This housing holds an oven's control panel in front of the cabinet, below the door, where a standing user reads and works it. Heights are from the underside of the cabinet's base, depths from its front face. The door's lower edge is at 164 mm, and its front stands 38 mm out. The panel is 365 × 150 mm, held by six M4 screws in two rows 130 mm apart, at 150 mm pitch; its instruments reach 80 mm behind it. The cabinet is 454 mm wide and open at the front between 36 and 126 mm, for instruments and wires. M4 screws come from inside the cabinet, 110 mm either side of the middle, at heights of 26 and 146 mm. The housing may stand 110 mm out. Load is a hand's push; 400 a year.

A standing user looks down on the panel, so its face leans back by 18.5 degrees. The wedge is 157 mm high, which leaves 7 mm under the door. It is 37 mm deep at the top, just short of the door's front, and 89.5 mm at the foot. The sloping face is then 166 mm long and takes the 150 mm panel.

Behind the panel is a window of 325 × 110 mm, which leaves a rim for the six screws. The rear is open between a 36 mm kerb and a 20 mm flange; these carry the four fixings to the cabinet. All ten holes are 5.4 mm, for clinch nuts, since 1.2 mm sheet is too thin to tap for M4.

It is DC01, laser-cut and folded, with cheeks as wide apart as the cabinet. At 400 a year this needs no press tool. Powder coat follows welding.

The part in build123d (millimetres):

```python
"""Console."""

from math import cos, radians, sin, tan
from build123d import *

SHEET = 1.2
BEND = 2 * SHEET  # outside radius
WIDTH = 454
HALF = WIDTH / 2
BACK_FLANGE = 20
KERB = 36
CLINCH = 5.4
CONSOLE_H, LEDGE, LEAN = 157, 37, 18.5
CONSOLE_D = LEDGE + CONSOLE_H * tan(radians(LEAN))
SLOPE = Plane(((LEDGE + CONSOLE_D) / 2, 0, CONSOLE_H / 2), (0, 1, 0), (cos(radians(LEAN)), 0, sin(radians(LEAN))))
PANEL_W = 365
PANEL_H = 150
PANEL_SCREWS = [(y, s * (PANEL_H / 2 - 10)) for s in (1, -1) for y in (-150, 0, 150)]
KERB_SCREWS, LEDGE_SCREWS = ([(y, z) for y in (-110, 110)] for z in (KERB - 10, CONSOLE_H - 11))
DOWN = (Align.CENTER, Align.CENTER, Align.MAX)


def fold(t, *points):
    """Section of a sheet that lies left of the line through the points; inside radii are t."""
    line = [Vector(p) for p in points]
    ways = [(b - a).normalized() for a, b in zip(line, line[1:])]
    with BuildSketch() as section:
        with BuildLine():
            for lift in (Vector(), Vector(0, 0, t)):
                here = line[0] + lift.cross(ways[0])
                for corner, a, b in zip(line[1:], ways, ways[1:]):
                    setback = (2 * t if a.cross(b).Z > 0 else t) * tan(radians(a.get_angle(b) / 2))
                    flat = Line(here, corner - a * setback + lift.cross(a))
                    here = corner + b * setback + lift.cross(b)
                    TangentArc(flat @ 1, here, tangent=a)
                Line(here, line[-1] + lift.cross(ways[-1]))
            for i in (0, -1):
                Line(line[i], line[i] + lift.cross(ways[i]))
        make_face()
    return section.sketch


def band(plane, section, start, end):
    """The section, drawn out along the plane's normal."""
    return extrude(plane.offset(start) * section, end - start, plane.z_dir, mode=Mode.PRIVATE)


def pierce(plane, points, d, depth=SHEET, align=DOWN):
    """Round holes that go in from the plane."""
    with Locations(*[plane * Pos(p) for p in points]):
        Cylinder(d / 2, depth, align=align, mode=Mode.SUBTRACT)


wedge = [(0, 0), (CONSOLE_D, 0), (LEDGE, CONSOLE_H), (0, CONSOLE_H)]
ledge = HALF - SHEET - 0.5
across = Plane(SLOPE.origin, SLOPE.z_dir, SLOPE.y_dir)
reach = CONSOLE_H / 2 / cos(radians(LEAN)) - 2 * BEND
with BuildPart() as console:
    add(band(Plane.XZ, fold(SHEET, (0, KERB), *wedge, (0, CONSOLE_H - BACK_FLANGE)), -ledge, ledge))
    with Locations(SLOPE), GridLocations(WIDTH, 0, 2, 1):
        Box(2 * BEND, 2 * CONSOLE_H, 4 * BEND, mode=Mode.SUBTRACT)
    add(band(across, fold(SHEET, (-2 * BEND, -HALF), (0, -HALF), (0, HALF), (-2 * BEND, HALF)), -reach, reach))
    with BuildPart():  # cheeks
        with BuildSketch(Plane.XZ.offset(-HALF), Plane.XZ.offset(HALF - SHEET)):
            Polygon(*wedge, align=None)
        extrude(amount=SHEET)
        split(bisect_by=SLOPE.offset(-BEND), keep=Keep.BOTTOM)
    with BuildSketch(SLOPE):
        RectangleRounded(PANEL_W - 40, PANEL_H - 40, 5)
    extrude(amount=-SHEET, mode=Mode.SUBTRACT)
    pierce(SLOPE, PANEL_SCREWS, CLINCH)
    pierce(Plane.YZ.offset(SHEET), KERB_SCREWS + LEDGE_SCREWS, CLINCH)

result = console.part
```
